Close in the motor and its soldered leads on each corner of a toy quadcopter, and keep the 18 g motor from jumping out of its cup in a crash. Datum: floor under the rotor axis, x outward, z up, mm.

The motor stands at x −14.4, its end bell at z 57.9 with a small boss up to 59.1; tags stick out at x −21.7, y ±4.6, z 56.4. Its cup is 14.3 wide. The gear housing below z 31 reaches back to x −20.5. A 5 mm square arm leaves toward −x at z 37. The housing holds it in a socket 7.6 wide, from z 29.5 to 40.7, that reaches back to x −41.5; behind x −36 its underside is up at z 33.3. A 1.7 mm screw comes up from below at x −34.2 into the housing and arm. The propeller sweeps as low as z 65.

The motor's brushes need air. The repair desk must reach the tags without taking the arm off. 200,000 a year.

Reaching the tags with the arm in place means the cover has to slide back along it. So it is a cup that opens toward the rotor, with a 5.3 mm square hole in its nose for the arm. All sections shrink toward the nose, and the mould draws along the same line, with a side pin for the screw's hole.

The walls are 1 mm of PA6, tough enough for the corner of a craft that crashes. The top is at z 61, about 4 mm under the propeller.

One rib inside the roof passes 0.25 above the end bell. It doesn't touch in normal use, but stops the motor before it can leave its cup.

For air, each cheek has a window beside the brushes, and the back wall has three louvres, 2.2 × 9.5, where the propeller's wash comes in. The screw that already locks the arm passes through a hole in the cover's floor, so it needs no fastener of its own.

The part in CadQuery (millimetres):

```python
"""Motor cover."""

from math import radians, tan
import cadquery as cq

ROOT_R = 0.4  # in the inside corners of mouldings
SMALL_CLEAR = 1.9
ARM = 5
ARM_Z = 37
ARM_END = 28.2
ARM_HOLE_AT = 6
MOTOR_L = 26.9
DECK_TOP = 31
GUARD_R = 15.8
POD_SCREW_X = -ARM_END - ARM_HOLE_AT
COVER_ROWS = [(-15, 8.3, 28.2, 61), (-23.6, 8.2, 28.3, 60.8), (-28.5, 8.1, 28.36, 45), (-36.5, 7.6, 28.46, 44.5), (-45, 4.4, 33, 41)]
COVER_ROOM = [(-14, 7.3, 29.2, 60), (-22.8, 7.2, 29.3, 59.8), (-27.7, 7.1, 29.36, 44), (-36.2, 6.6, 29.46, 43.5), (-44, 3.7, 33.6, 40.3)]
COVER_BEVEL, COVER_ROOM_BEVEL, COVER_FLOOR_X, COVER_RIB = 1.2, 0.6, -21.5, (-23.4, -18, 1)
BELL_GAP = 0.25
COVER_WINDOW = (-19.5, 50.5, 57.5)  # in each cheek, over the motor's brushes: x of its end, bottom, top
LOUVRES, LOUVRE, LOUVRE_PITCH, LOUVRE_Z = 3, (2.2, 9.5), 4, 52  # they let the rotor's wash in behind the motor
BAND_Z = 24


def lean(height, angle):
    """How far a wall at that angle leans over that height."""
    return abs(height) * tan(radians(angle))


def cover_body(rows, bevel):
    sections = []
    for x, half, bottom, top in rows:
        points = [
            (half - bevel, bottom),
            (half, bottom + bevel),
            (half, top - bevel),
            (half - bevel, top),
            (bevel - half, top),
            (-half, top - bevel),
            (-half, bottom + bevel),
            (bevel - half, bottom),
        ]
        sections.append(cq.Wire.makePolygon([cq.Vector(x, y, z) for y, z in points], close=True))
    return cq.Workplane(obj=cq.Solid.makeLoft(sections, True))


def cover_window():
    end, bottom, top = COVER_WINDOW
    return (
        cq.Workplane("XZ")
        .polyline([(end, bottom), (0, bottom - lean(end, 3)), (0, top + lean(end, 3)), (end, top)])
        .close()
        .extrude(GUARD_R, both=True)
        .edges("|Y")
        .edges("<X")
        .fillet(1.5)
    )


room = cover_body(COVER_ROOM, COVER_ROOM_BEVEL).edges("<X").fillet(ROOT_R)

floor = (
    cq.Workplane("XZ")
    .polyline([(COVER_FLOOR_X, 0), (0, 0), (0, DECK_TOP + 0.5), (COVER_FLOOR_X, DECK_TOP + 0.1)])
    .close()
    .extrude(GUARD_R, both=True)
)

louvres = (
    cq.Workplane("YZ", origin=(COVER_ROWS[2][0], 0, LOUVRE_Z))
    .rarray(LOUVRE_PITCH, 1, LOUVRES, 1)
    .slot2D(LOUVRE[1], LOUVRE[0], 90)
    .extrude(COVER_ROOM[1][0] - COVER_ROWS[2][0])
)

# A rib over the motor's end bell keeps it in its cup
bell = DECK_TOP + MOTOR_L + BELL_GAP
rib = (
    cq.Workplane("XZ")
    .polyline([
        (COVER_RIB[0] - 0.4, bell),
        (COVER_RIB[1] - 1, bell + 0.06),
        (COVER_RIB[1], bell + 1),
        (COVER_RIB[1], bell + 2.2),
        (COVER_RIB[0] + 0.3, bell + 2.2),
    ])
    .close()
    .extrude(COVER_RIB[2] / 2, both=True)
)

arm = (
    cq.Workplane("YZ", origin=(COVER_ROWS[-1][0], 0, ARM_Z))
    .rect(ARM + 0.3, ARM + 0.3)
    .extrude(2)
)

screw = (
    cq.Workplane("XY", origin=(POD_SCREW_X, 0, BAND_Z))
    .circle(SMALL_CLEAR / 2)
    .extrude(DECK_TOP - BAND_Z)
)

result = (
    cover_body(COVER_ROWS, COVER_BEVEL)
    .cut(room)
    .cut(floor)
    .cut(cover_window())
    .cut(louvres)
    .union(rib)
    .cut(arm)
    .cut(screw)
)
```
